The cutter of a slope mower hangs under a sheet-steel deck on a vertical spindle. This part holds the spindle's bearings. Heights are from the deck's upper face.

- The deck is 3 mm thick, with a 78.5 mm opening and four 9 mm holes on a 100 mm circle, reached from below.
- Two ball bearings, 62 mm outside and 17 mm wide, start at -32 and +18 mm. A loose ring keeps their outer rings apart.
- Below, a rotating cup, 88 mm inside, has its rim at -26 and its floor at -36 mm. It should shield the lower bearing from grass.
- Above, a pulley's web turns at +43 mm.
- The belts pull with 1.3 kN, level with the upper bearing. A struck blade tilts the spindle with up to 530 N m.
- The bearings must be replaceable. 200 a year.

A blade strike sets the load: 530 N m over bearings 50 mm apart is 10.6 kN on each seat. The belts can add their 1.3 kN on the upper one, which makes 11.9 kN there. The steel seat takes that at 11 N/mm², but a bearing of this size, a 6305, has a static rating of 11.6 kN: the worst strike goes 3% over it and may dent the races a little. After a hard strike, turn the spindle by hand with the engine off, and change the bearings if they run rough. I turn the housing from S355 bar and keep 8 mm of wall round the bearings, for an outside of 78 mm.

Both seats are one 62 mm bore, cut in one set-up, so they are in line. The bore ends below in a lip with a 55 mm opening. The bearings and their ring go in from above and rest on it, and a retaining ring in a 65 mm groove closes the top.

The flange is 120 mm across and 10 mm thick and sits on the deck, so the blades' weight rests on it and not on the screws. Its four holes are tapped M8, for screws from below.

The lower end reaches down to -34.5 mm, into the rotating cup, with 5 mm of room round it and 1.5 mm under it. Grass then has no straight way to the bearing. The top ends at +40 mm, 3 mm below the pulley's web.

CAD program (OpenSCAD, mm):

```openscad
// Spindle housing, for two bearings that stand 50 apart. Z counts up from the ground; the deck's upper face is at z = 160.

$fn = 180;

CLIP_GROOVE = 2.15;
DECK_Z = 160;
LOW_BEARING_Z = 128;
HIGH_BEARING_Z = 178;
BIG_D = 62;
BIG_W = 17;
BIG_LIP = 55;
BIG_CLIP_D = 65;
CARTRIDGE_D = 78;
CARTRIDGE_FLANGE_D = 120;
CARTRIDGE_FLANGE_T = 10;
CARTRIDGE_PCD = 100;
CARTRIDGE_Z = [125.5, 200];

eps = 0.01;

module bolt_circle(d) {
    for (a = [45:90:315])
        rotate([0, 0, a])
            translate([d / 2, 0, 0])
                children();
}

function clip_groove(z, bore, d) = [
    [bore / 2, z + CLIP_GROOVE],
    [d / 2, z + CLIP_GROOVE],
    [d / 2, z],
    [bore / 2, z]
];

// Half the section of a round piece, as (radius, z), ready to revolve about Z.
CARTRIDGE = concat(
    [
        [BIG_LIP / 2, CARTRIDGE_Z[0]],
        [CARTRIDGE_D / 2 - 1, CARTRIDGE_Z[0]],
        [CARTRIDGE_D / 2, CARTRIDGE_Z[0] + 1],
        [CARTRIDGE_D / 2, DECK_Z],
        [CARTRIDGE_FLANGE_D / 2, DECK_Z],
        [CARTRIDGE_FLANGE_D / 2, DECK_Z + CARTRIDGE_FLANGE_T - 1],
        [CARTRIDGE_FLANGE_D / 2 - 1, DECK_Z + CARTRIDGE_FLANGE_T],
        [CARTRIDGE_D / 2, DECK_Z + CARTRIDGE_FLANGE_T],
        [CARTRIDGE_D / 2, CARTRIDGE_Z[1] - 1],
        [CARTRIDGE_D / 2 - 1, CARTRIDGE_Z[1]],
        [BIG_D / 2 + 0.5, CARTRIDGE_Z[1]],
        [BIG_D / 2, CARTRIDGE_Z[1] - 0.5]
    ],
    clip_groove(HIGH_BEARING_Z + BIG_W, BIG_D, BIG_CLIP_D),
    [
        [BIG_D / 2, LOW_BEARING_Z],
        [BIG_LIP / 2, LOW_BEARING_Z]
    ]
);

difference() {
    rotate_extrude()
        polygon(CARTRIDGE);
    translate([0, 0, DECK_Z - eps])
        bolt_circle(CARTRIDGE_PCD)
            cylinder(r = 4, h = CARTRIDGE_FLANGE_T + 2 * eps);
}
```
